- Stands between a robot's base and its connector box. It keeps a moving cable hose in the base out of the box, and carries a circuit board.
- Datum: the centre of the opening between the two, 80 mm wide and 106 high, in a flat upright face.
- Threads in that face: two M4 at 46 mm either side, 43 below centre. Four M3 at 46 either side, 15 and 45 above, take the studs of the board's spacers.
- The fixed harness passes through a split rubber grommet, made for a 46 × 20 mm slot in 2 mm sheet. The slot is upright, centred 25 mm to one side and 21 below.
- The box leaves room 54 mm either side, from 53 below centre to 57 above.
- Loads: the hose's rubbing, and a board of 100 × 40 mm.
- Dry. 300 a year.

A flat plate does all of this, and the grommet fixes its thickness at 2 mm. I laser it from DC01 steel, which stands the hose's rubbing, then tumble it so that no edge cuts a cable, and zinc-plate it.

It is 104 mm wide and 102 high, with 6 mm corners. The width laps over the opening by 12 mm on each side, where the screws are. Above and below, 2 mm of the opening stays free, far too little for a hose to enter.

The board's spacers screw through the plate into the base, so the same four studs hold plate and board. Two M4 screws hold the lower edge. The slot is cut in the same pass as the six holes, and nothing needs bending or tapping.

CAD program (FreeCAD, mm):

```python
"""Cable guard. Keeps the moving cable hose out of the box, and carries the board.
Drawn lying flat: the origin is the opening's centre, on the base's face, and up is +Y."""

import FreeCAD as App
import Part
from FreeCAD import Vector

CLEAR = {3: 3.4, 4: 4.5, 5: 5.5, 6: 6.6}
SOCKET_Y = -25
GUARD, GUARD_T, GUARD_Z, GUARD_SCREW_Y, GUARD_SCREW_Z = (104, 102), 2, 85, 46, 42
BOARD_Z = 115
BOARD_SCREW_Z = 15
BOARD_SCREWS = [(y, z) for y in (-GUARD_SCREW_Y, GUARD_SCREW_Y) for z in (-BOARD_SCREW_Z, BOARD_SCREW_Z)]
GUARD_SLOT_Z = 64
GUARD_GROMMET_HOLE = (46, 20)
GUARD_SCREWS = [(y, GUARD_SCREW_Z) for y in (-GUARD_SCREW_Y, GUARD_SCREW_Y)]
SPACERS = [(y, BOARD_Z + z) for y, z in BOARD_SCREWS]


def upright_slot(x, y, length, width, height):
    """A slot along Y, centred on (x, y), with its overall length."""
    r = width / 2
    h = length / 2 - r
    outline = Part.Wire([
        Part.LineSegment(Vector(x + r, y - h, 0), Vector(x + r, y + h, 0)).toShape(),
        Part.Arc(Vector(x + r, y + h, 0), Vector(x, y + h + r, 0), Vector(x - r, y + h, 0)).toShape(),
        Part.LineSegment(Vector(x - r, y + h, 0), Vector(x - r, y - h, 0)).toShape(),
        Part.Arc(Vector(x - r, y - h, 0), Vector(x, y - h - r, 0), Vector(x + r, y - h, 0)).toShape(),
    ])
    return Part.Face(outline).extrude(Vector(0, 0, height))


guard = Part.makeBox(*GUARD, GUARD_T, Vector(-GUARD[0] / 2, -GUARD[1] / 2, 0))
guard = guard.makeFillet(6, [e for e in guard.Edges if e.BoundBox.ZLength > GUARD_T / 2])

cuts = [upright_slot(SOCKET_Y, GUARD_SLOT_Z - GUARD_Z, *GUARD_GROMMET_HOLE, GUARD_T)]
for screw, points in ((3, SPACERS), (4, GUARD_SCREWS)):
    for y, z in points:
        cuts.append(Part.makeCylinder(CLEAR[screw] / 2, GUARD_T, Vector(y, z - GUARD_Z, 0)))
guard = guard.cut(cuts)

result = guard
Part.show(result)
```
